A wheeled service robot wears a plastic shell round a steel floor plate. This part holds the shell's flank to the plate beside the driven wheel, one on each side.

Datum: top of the 3 mm plate, the robot's centreline and the wheel axle.
- The plate reaches 319 mm from the centreline. A wheel opening, 112 mm fore and aft of the axle, leaves only the strip outside 284 mm.
- The shell's inner face stands 294 mm out at a height of 78 mm and leans inward by 4° going up.
- Four M4 screws come through the shell, square to it, 91 mm up, at 70 and 170 mm fore and aft of the axle. Only their outside is within reach.
- The tyre's outer face is 265 mm out and rises to 83 mm.
- Someone leaning on the flank presses with 100 N at the screws.
- The plate strip beside the wheel needs stiffening.
- 120 a year.

The strip of plate beside the wheel is only 35 mm wide, so the part has to be thin and also act as a beam. I choose an angle of 1.5 mm S235, laser cut with one bend, 372 mm long. It bridges the 224 mm opening and is welded to solid plate at both ends.

The upright leans in by 4° to lie flat behind the shell, and rises 101 mm, 10 mm past the screws. The foot turns outward and ends 315 mm out, just inside the plate's edge, which leaves the tyre's side free.

Nobody can hold a nut behind the shell. Four 5.4 mm holes therefore take pressed-in M4 nuts. The hole pattern is the same fore and aft, so one piece serves both flanks.

A 100 N push at 91 mm gives 9.1 N m at the bend. The narrow strip beside the opening can twist, so I count only the two ends on solid plate, 74 mm each. Shared by both, with a section modulus of 148 × 1.5²/6 = 55.5 mm³, that is 164 MPa, still below the steel's 235.

The model, in CadQuery:

```python
"""Shell rail. The shell's skirt and body are screwed to it; it also stiffens the floor plate beside the wheel. z = 0 is the ground, 133 under the plate's top."""

import math
import cadquery as cq

WALL = 3
GLUE_GAP = 0.1
LEAN = 4  # of the body's walls, in degrees
BODY_Z = 211
BODY_HALF = 300
BODY_SCREW_Z = 224
BODY_SCREW_YS = (-170, -70, 70, 170)
FLOOR_Z, FLOOR_T = 130, 3
FLOOR_TOP = FLOOR_Z + FLOOR_T
RAIL_T, RAIL_END, RAIL_TOP, RAIL_FOOT = 1.5, 186, 234, 315
CLINCH_HOLE = {3: 4.2, 4: 5.4, 6: 8.7}


def tan(degrees):
    return math.tan(math.radians(degrees))


def cos(degrees):
    return math.cos(math.radians(degrees))


def sin(degrees):
    return math.sin(math.radians(degrees))


x = lambda z: BODY_HALF - (z - BODY_Z) * tan(LEAN) - 2 * WALL - 2 * GLUE_GAP
inner = (x(FLOOR_TOP + RAIL_T), FLOOR_TOP + RAIL_T)
outer = (x(FLOOR_TOP) - RAIL_T / cos(LEAN), FLOOR_TOP)

# Bent sheet
rail = (
    cq.Workplane("XZ")
    .polyline([
        (x(RAIL_TOP), RAIL_TOP),
        inner,
        (RAIL_FOOT, FLOOR_TOP + RAIL_T),
        (RAIL_FOOT, FLOOR_TOP),
        outer,
        (x(RAIL_TOP) - RAIL_T * cos(LEAN), RAIL_TOP - RAIL_T * sin(LEAN)),
    ])
    .close()
    .extrude(RAIL_END, both=True)
)
for corner, r in ((outer, 2 * RAIL_T), (inner, RAIL_T)):
    rail = rail.edges("|Y").edges(cq.NearestToPointSelector((corner[0], 0, corner[1]))).fillet(r)

# Holes for the body's screws, square to its leaning wall
body_side = cq.Plane(
    origin=(BODY_HALF - (BODY_SCREW_Z - BODY_Z) * tan(LEAN), 0, BODY_SCREW_Z),
    xDir=(0, 1, 0),
    normal=(cos(LEAN), 0, sin(LEAN)),
)
screw_holes = (
    cq.Workplane(body_side)
    .pushPoints([(y, 0) for y in BODY_SCREW_YS])
    .circle(CLINCH_HOLE[4] / 2)
    .extrude(-10)
)

result = rail.cut(screw_holes)
```
